Under the hopper for fine tree seed, a turning wheel doles the seed out in small, equal portions, up to 12 a second. A gearmotor turns it at 60 rpm and 6 N m, with a peak of 12 N m, by a 12 mm shaft with a flat 5 mm from its centre. The housing's bore is 81.4 mm, with 58 mm of free length. Seed lies on the wheel through an opening 50 mm long along the axis and 44 across, and falls out below through a 32 mm hole, centred 4 mm from the opening's middle on the side away from the motor. The flat ends 28 mm from that middle, toward the motor. Dust and damp get in. 100 a year.

Twelve portions a second at one turn a second means twelve cells round the rim. Each is drilled 7 mm wide and 4 deep, and the drill's point leaves a cone from which seed slides out. All lie 4 mm off the middle, right over the outlet.

The wheel is turned from acetal, which hardly swells in damp and runs against a housing without grease. At 80 mm diameter it leaves 0.7 mm all round in the 81.4 mm bore. Its 50 mm length is the opening's, so both rims are sharp, only deburred: a bevel of 0.8 mm would leave gaps of 1.1 mm at the opening's ends, and thinner seed could slip past there. With sharp rims the gap is 0.7 mm there too, and only seed thinner than that can pass. A hundred a year are quickly turned and drilled in a jig, and a mould wouldn't pay.

An M6 set screw clamps the wheel on the shaft's flat, 17 mm from the middle toward the motor. Its hole opens 2 mm beyond the outlet's edge, so seed that falls into it isn't dropped as an extra portion.

The part in CadQuery (millimetres):

```python
"""Fine seed wheel."""

import cadquery as cq

SEED_WHEEL_D = (100, 80)
SEED_WHEEL_HALF = (50, 25)
CELL_X = -4

k = 1
cells = 12
d = 7
depth = 4

outside, half = SEED_WHEEL_D[k], SEED_WHEEL_HALF[k]

wheel = (
    cq.Workplane("XY")
    .workplane(offset=-half)
    .circle(outside / 2)
    .circle(12 / 2)
    .extrude(2 * half)
    .edges(cq.selectors.RadiusNthSelector(0))
    .chamfer(0.8)  # sharp rims keep the gaps at the opening's ends narrow
)

floor = outside / 2 - depth
cell = (
    cq.Workplane("XZ")
    .moveTo(floor - 0.3 * d, CELL_X)  # the drill's point
    .lineTo(floor, CELL_X + d / 2)
    .lineTo(outside / 2 + 1, CELL_X + d / 2)
    .lineTo(outside / 2 + 1, CELL_X)
    .close()
    .revolve(360, (0, CELL_X), (1, CELL_X))
)
for i in range(cells):
    wheel = wheel.cut(cell.rotate((0, 0, 0), (0, 0, 1), 360 * i / cells))

cross_bore = cq.Workplane("YZ").center(0, half - 8).circle(6 / 2).extrude(outside / 2 + 1)

result = wheel.cut(cross_bore)
```
